Under the tip of a hoist's arm hangs a small housing, 200 a year, through which the 4 mm lifting rope runs down its axis and in which two signal cables are joined. Its upper end meets a flat plate, the datum, with four M4 threads on an 89 mm circle, at 45° to the arm, and it may reach 80 mm below that plate. A separate lid closes it from below, with four M4 screws on a 72 mm circle, in line with those above, and a 63.8 mm spigot, and carries a terminal strip, 12 mm high, whose farthest corner lies 31.8 mm from the axis. One cable arrives level from the arm's side through an M12 × 1.5 gland; the housing bears the lid, about 0.3 kg of hanging cable and the rope's sideways push. The rope has 2 mm of room all round in a bush in the lid, and leans on it when the load is drawn aside: with about 65 N to turn the folded arm against its brake, and more in a jerk.

The terminal strip sets the inside: with its corner at 31.8 mm, a bore of 64 mm just clears it and also centres the lid's spigot.

The load is slight, so the housing is 6061, turned from hollow bar, which leaves little to bore out. Even 200 N from the rope, 65 mm below the plate, makes only 13 N m, or less than 100 N in any of the upper screws. The body is 80 mm across. Its 8 mm wall puts the lid's M4 threads, 12 mm deep, in the middle of the metal.

A rim of 98 mm, 6 mm thick, carries the upper four screws. Their 7 mm heads clear the body by 1 mm, so a key reaches them from below while the lid is off.

The housing is 56 mm long. The gland's thread goes through the wall 32 mm below the plate, so the cable enters above the terminal strip and can bend down to it. The holes are drilled and tapped in a jig, and the part is painted.

The model, in build123d:

```python
"""Rope outlet."""

import math
from build123d import *

PITCH = {2: 0.4, 3: 0.5, 4: 0.7, 5: 0.8, 6: 1, 8: 1.25, 10: 1.5, 12: 1.75, 16: 2}
CLEAR = {2: 2.4, 3: 3.4, 4: 4.5, 5: 5.5, 6: 6.6, 8: 9, 10: 11, 12: 13.5, 16: 18}
LEAD_IN = 0.5
OUTLET_D = 80
OUTLET_RIM = 98
OUTLET_H = 62
OUTLET_BORE = 64
OUTLET_PCD = 72
OUTLET_RIM_T = 6
RIM_PCD = 89
LID_T = 6
LID_THREAD = 12
OUTLET_INLET_Z = -32


def disc(d, z0, z1, mode=Mode.ADD):
    with Locations((0, 0, (z0 + z1) / 2)):
        Cylinder(d / 2, abs(z1 - z0), mode=mode)


def bore(d, z0, z1):
    disc(d, z0, z1, Mode.SUBTRACT)


def tapped(d, depth):
    """A blind thread, with its core hole two pitches deeper."""
    bore(d, 0, -depth)
    bore(d - PITCH[d], 0, -depth - 2 * PITCH[d])


def ease(piece, size, *rims):
    """Lead-in chamfers on round rims, each given by diameter and height."""
    chamfer([e for e in piece.edges().filter_by(GeomType.CIRCLE) for d, z in rims if abs(2 * e.radius - d) < 1e-3 and (e.arc_center - Vector(0, 0, z)).length < 1e-3], size)


def polar(r, angle):
    return r * math.cos(math.radians(angle)), r * math.sin(math.radians(angle))


def ring(pcd, count, start=0):
    return [polar(pcd / 2, start + 360 * k / count) for k in range(count)]


def radial(angle, r, z):
    """A place on a cylinder, its z pointing outward."""
    return Rot(0, 0, angle) * Pos(r, 0, z) * Rot(0, 90, 0)


def flat(points, z):
    return [Pos(x, y, z) for x, y in points]


FLIP = Rot(180, 0, 0)
LID_TOP = LID_T - OUTLET_H

with BuildPart() as outlet:
    disc(OUTLET_RIM, -OUTLET_RIM_T, 0)
    disc(OUTLET_D, LID_TOP, 0)
    bore(OUTLET_BORE, LID_TOP, 0)
    ease(outlet, LEAD_IN, (OUTLET_RIM, -OUTLET_RIM_T), (OUTLET_BORE, LID_TOP))
    with PolarLocations(RIM_PCD / 2, 4, 45):
        bore(CLEAR[4], -OUTLET_RIM_T, 0)
    with Locations(*[p * FLIP for p in flat(ring(OUTLET_PCD, 4, 45), LID_TOP)]):
        tapped(4, LID_THREAD)
    with Locations(radial(180, OUTLET_D / 2, OUTLET_INLET_Z)):
        bore(12, 0, -OUTLET_D / 4)  # M12 x 1.5 gland

result = outlet.part
```
